- Passes the push of a packing nut on to the soft rings that seal a valve stem.
- Datum: the top face of the packing box; up positive.
- Box: 21 mm bore. The squeezed packing starts at −3.5.
- Stem: 13 mm shank, turning and sliding through.
- Packing nut: its inner roof pushes at +5, inside a 28.5 mm bore, with a 13.5 mm hole for the stem. It must be able to follow the packing down by 2.5 mm.
- Load: 320 N from the 15 bar test on the packing's 214 mm², plus the squeeze.
- Damp, up to 120 °C. It has to come out when the packing is renewed.
- One per valve, 20,000 valves a year.

This is a plain sleeve with a collar, turned from C360 brass bar, parted off, faced and tumbled. Brass won't rust fast in the box or score the stem as steel could.

It is 8.5 mm long, which just spans from the packing to the nut's roof. The nose is 20.85 mm across in the 21 mm box, and the bore is 13.2 mm on the 13 mm shank. Both slide, yet leave the packing little gap to creep into. A 0.5 mm chamfer leads the nose in.

The collar is 26 mm across and 2 mm thick, and fits inside the nut's bore. Its underside stands 3 mm above the box, so the 2.5 mm of take-up is free. The same gap lets a fitter lever the gland out. Once the take-up is all used, only 0.5 mm of it is left, so a knife blade has to start the gland before a screwdriver fits under the collar.

CAD program (CadQuery, mm):

```python
"""Gland, nose down. Its origin is on the nose's end face, 3.5 mm below the top of the packing box.

BOX_FLOOR and NUT_Z are heights above a face that lies 44 mm below the top of the box.
"""

import cadquery as cq

CHAMFER = 0.5
GUIDE_D = 13.2
BOX_D, BOX_FLOOR = 21, 30  # stuffing box
RINGS = 3
RING_HEIGHT = 3.5
GLAND_D, GLAND_FLANGE_D, GLAND_FLANGE = BOX_D - 0.15, 26, 2
NUT_Z = 32
NUT_BORE = 17
GLAND_Z = BOX_FLOOR + RINGS * RING_HEIGHT
GLAND_HEIGHT = NUT_Z + NUT_BORE - GLAND_Z

gland = (
    cq.Workplane("XY")
    .circle(GLAND_D / 2)
    .extrude(GLAND_HEIGHT)
    .faces(">Z")
    .workplane()
    .circle(GLAND_FLANGE_D / 2)
    .extrude(-GLAND_FLANGE)
    .faces("<Z")
    .edges()
    .chamfer(CHAMFER)
    .faces(">Z")
    .workplane()
    .hole(GUIDE_D)
)

result = gland
```
